Half a turn of a small knob locks a surveying instrument into its base. This part carries the knob's turn through the wall to a sliding steel ring. Distances run inward from the outer face of the wall's boss.

- It turns in a reamed 10 mm bore through the wall, from 0 to 7.8 mm. The room behind is open to past the ring's tab.
- The tab is 2 mm thick, from 10 to 12 mm. It must be moved 3.2 mm to each side of the bore's axis.
- The tab has a slot 3.7 mm wide and 7.5 mm long, at right angles to that movement. One end of the slot lies 1.77 mm beyond the bore's axis and must stop the turn at both ends.
- The tab resists with up to 40 N.
- An M2.5 set screw enters the bore from the side at 4 mm, its tip 3.5 mm from the axis. It must keep the part in but let it turn.
- The knob has a 5.92 mm hole, 6 mm deep, starting 0.3 mm outside the boss.
- Rain and grit. 2,000 a year.

The tab has to travel 6.4 mm in half a turn, so I put a crank pin 3.2 mm off the axis. At 3.5 mm across, its edge lies 4.95 mm out, just inside the shaft's own radius of 4.97 mm. Shaft and pin therefore come from one bar: turned first, then the end is milled away round the pin. Stainless 303 cuts well and needs no plating in the rain.

The pin is 3.2 mm long, starts 1 mm short of the tab and passes right through it. With 40 N at the tab's middle, 2 mm from the root, bending is 80 / 4.2 = 19 MPa. At each end of the half turn the pin meets the slot's end, so the shaft needs no stop of its own.

A groove 2.6 mm wide and 6.6 mm across takes the set screw's tip. At 7 mm across, its floor would lie 3.5 mm from the axis, just where the tip ends, and the screw would rub and could jam the shaft. At 6.6 mm the floor lies 3.3 mm out, which leaves the tip 0.2 mm of room. Outside the wall a 6 mm stub is knurled for the knob to be pressed on.

The model, in CadQuery:

```python
"""Lock shaft, along Z. The boss's outer face is at z = 50; the brief's distances run from there toward -Z."""

import cadquery as cq

LOCK_D = 10
LOCK_THROW = 3.2
CRANK_PIN = (3.5, 3.2)  # diameter, length
LOCK_INNER, LOCK_OUTER, LOCK_GROOVE = 41, 50, 46  # along Z: the shaft's inner end, the boss's outer face and the groove's middle
LOCK_SHAFT = [
    (0, LOCK_INNER),
    (LOCK_D / 2 - 0.03, LOCK_INNER),
    (LOCK_D / 2 - 0.03, LOCK_GROOVE - 1.3),
    (3.3, LOCK_GROOVE - 1.3),  # the groove's floor clears the set screw's tip by 0.2
    (3.3, LOCK_GROOVE + 1.3),
    (LOCK_D / 2 - 0.03, LOCK_GROOVE + 1.3),
    (LOCK_D / 2 - 0.03, LOCK_OUTER),  # 0.3 chamfer
    (LOCK_D / 2 - 0.33, LOCK_OUTER + 0.3),
    (3, LOCK_OUTER + 0.3),
    (3, LOCK_OUTER + 5.6),  # 0.4 chamfer
    (2.6, LOCK_OUTER + 6),
    (0, LOCK_OUTER + 6),
]

shaft = cq.Workplane("XZ").polyline(LOCK_SHAFT).close().revolve(360, (0, 0, 0), (0, 1, 0))

pin_d, pin_length = CRANK_PIN
crank_pin = (
    cq.Workplane("XY", origin=(0, LOCK_THROW, LOCK_INNER))
    .circle(pin_d / 2)
    .extrude(-pin_length)
)

result = shaft.union(crank_pin)
```
